- Presses a mains cord into a fixed saddle, so that a 60 N pull on the cord never reaches its connections.
- Datum: the cord's axis, which is also the saddle's top face.
- Cord: PVC jacket, 8.5 mm in diameter. It should be squeezed by 10 to 25 per cent.
- Saddle: a half-round of 4.25 mm radius below the datum, with flat flanges 2 mm thick.
- Two ST 2.9 × 13 tapping screws come up through the flanges, 8.5 mm either side of the cord, and must find their thread in this part.
- Room: 25 mm above the datum, and 11 mm along the cord, centred on the screws.
- Dry, indoors, next to live wires. 20,000 a year, fitted by hand.

The screws need a tough plastic to form their thread in, and live wires are near, so the clamp is moulded in flame-retardant PA6.

It is a bridge between two bosses of 6.4 mm. Beyond the flange 11 mm of each screw is left, so the bosses are 11.5 mm high, with 2.4 mm pilot holes right through that narrow slightly.

The seat has the cord's own radius, but its centre lies 1.5 mm below the datum. With the clamp drawn down on the saddle, the jacket is squeezed from 8.5 to 7 mm, or 18 per cent, whoever drives the screws. The seat's edges are rounded to 0.6 mm so that they do not cut the jacket.

At a friction of 0.3 on two sides, 60 N needs a grip of 100 N. The bridge is about 2.6 mm wide at its narrowest and 8.75 mm high over the cord: 100 × 17 / 4 / (2.6 × 8.75² / 6) = 13 MPa, which PA6 carries easily. The grip itself is to be tested.

The part in CadQuery (millimetres):

```python
"""Cord clamp. A bridge on two screw bosses; drawn down on the saddle, its rounded seat presses into the jacket."""

import math

import cadquery as cq

DRAFT = 1
CORD_D = 8.5
SQUEEZE = 1.5
CLAMP_PITCH = 17
CLAMP_H = 11.5
CLAMP_T = 3
CLAMP_BOSS = 6.4
CLAMP_PILOT, CLAMP_DRAFT, CLAMP_R = 2.4, 0.75, 0.6

# Where the sides of the bridge run into the bosses
x = CLAMP_T / 2
y = CLAMP_PITCH / 2 - math.sqrt((CLAMP_BOSS / 2) ** 2 - x**2)
y_end = (CLAMP_PITCH + CLAMP_BOSS) / 2

clamp = (
    cq.Workplane("XY")
    .moveTo(x, -y)
    .lineTo(x, y)
    .threePointArc((0, y_end), (-x, y))
    .lineTo(-x, -y)
    .threePointArc((0, -y_end), (x, -y))
    .close()
    .extrude(CLAMP_H, taper=DRAFT)
)

seat = (
    cq.Workplane("YZ")
    .center(0, -SQUEEZE)
    .circle(CORD_D / 2)
    .extrude(CLAMP_BOSS / 2, both=True)
)
clamp = (
    clamp.cut(seat)
    .edges(cq.selectors.BoxSelector((-CLAMP_T, -1, SQUEEZE), (CLAMP_T, 1, CORD_D / 2)))
    .fillet(CLAMP_R)
)

pilots = (
    cq.Workplane("XY")
    .pushPoints([(0, -CLAMP_PITCH / 2), (0, CLAMP_PITCH / 2)])
    .circle(CLAMP_PILOT / 2)
    .extrude(CLAMP_H, taper=CLAMP_DRAFT)
)

result = clamp.cut(pilots)
```
